A soft silicone sleeve presses tape on a passing steel wall, and this is the core that it sits on. It turns at about 240 rpm on two ball bearings, 8 x 16 x 5 mm, on a fixed 8 mm spindle with room for 31 mm between its end rings. A 10.5 mm tube between the bearings keeps their inner rings apart. Measured from the lower end, the sleeve covers 4 to 23 mm; its bore is 20.8 mm when free and its outside 33 mm. It must not creep along the core under 24 N at the nip, and nothing but the sleeve may touch the wall. One machine takes one, twelve a year.

The sleeve has to stay put without glue, so that it can be changed. I turn a waist of 22 mm from 4 to 23 mm, onto which the 20.8 mm bore is stretched by 1.2 mm. Shoulders of 25 mm stand 1.5 mm above the waist at both ends and stop it from creeping. They lie 4 mm inside the sleeve's surface, clear of the wall.

Each end has a seat of 15.99 mm, 5 mm deep, for a press fit on the bearing's outer ring. Between the seats the bore is 13 mm, which clears the spacer tube by 1.25 mm all round. The thinnest wall, where the lower seat reaches under the waist, is 3 mm.

Aluminium 6061 from the bar is light and quick to turn, and 24 N hardly loads it.

The part in CadQuery (millimetres):

```python
"""Far press roller."""

import cadquery as cq

GRID = 40
LEG_Z = 70
LEG_LENGTH = 795
RAIL_Z = LEG_Z + LEG_LENGTH
AXIS_Z = RAIL_Z + GRID
BELT_T = 2.25
PULLEY_D = 79.5
BELT_R = PULLEY_D / 2 + BELT_T
SLAT_T = 2
FACING_T = 3
CLEAT_T = 2
WORK_Z = AXIS_Z + BELT_R + CLEAT_T + SLAT_T + FACING_T
BEARING_688 = (8, 10.6, 16, 5)  # bore, inner ring, outside, width
ROLLER_SEAT = (BEARING_688[2] - 0.01, BEARING_688[3])  # N7: the outer rings are pressed in
TRAY_HEIGHTS = {"near": 100, "far": 55}
TRAY_HOLE_D = 30
TRAY_HOLE_Z = 28
NARROW_MARGIN = 3
LIP_ZS = {side: WORK_Z + height for side, height in TRAY_HEIGHTS.items()}
ROLLER_D, ROLLER_BORE, SHIM_T, THICK_WASHER = 25, 13, 2, (6.4, 17, 3)
ROLLER_LENGTHS = {"near guide": 76, "near press": 41, "far guide": 31, "far press": 31}
TYRE_ZS = {"near": (-24, 6), "far": (-13, 6)}
WAIST_D = 22
NIP_ARM_GAP = 1
FLAT_Z = 1030
PLATE_T = 10
HUB_FLANGE_T = 1.5
HUB_W = 0.5
TAPE_W = HUB_W + HUB_FLANGE_T
FLAT_ZS = {"near": FLAT_Z, "far": WORK_Z + TRAY_HOLE_Z + TRAY_HOLE_D / 2 + NARROW_MARGIN - TAPE_W}


def roller(name):
    seat_d, seat_depth = ROLLER_SEAT
    return (
        cq.Workplane("XY")
        .circle(ROLLER_D / 2)
        .extrude(ROLLER_LENGTHS[name])
        .faces("<Z or >Z")
        .edges()
        .chamfer(0.5)
        # seats of 688 bearings
        .faces(">Z")
        .workplane()
        .cboreHole(ROLLER_BORE, seat_d, seat_depth)
        .faces("<Z")
        .workplane()
        .cboreHole(ROLLER_BORE, seat_d, seat_depth)
    )


NIP_ARM_TOP = -PLATE_T - NIP_ARM_GAP  # from the top of a flat head plate
WAISTS = {side: [LIP_ZS[side] + z - (FLAT_ZS[side] + NIP_ARM_TOP + THICK_WASHER[2] + SHIM_T) for z in zs] for side, zs in TYRE_ZS.items()}
side = "far"

bottom, top = WAISTS[side]
waist = (
    cq.Workplane("XY", origin=(0, 0, bottom))
    .circle(ROLLER_D / 2 + 1)
    .circle(WAIST_D / 2)
    .extrude(top - bottom)
)

result = roller(f"{side} press").cut(waist)
```
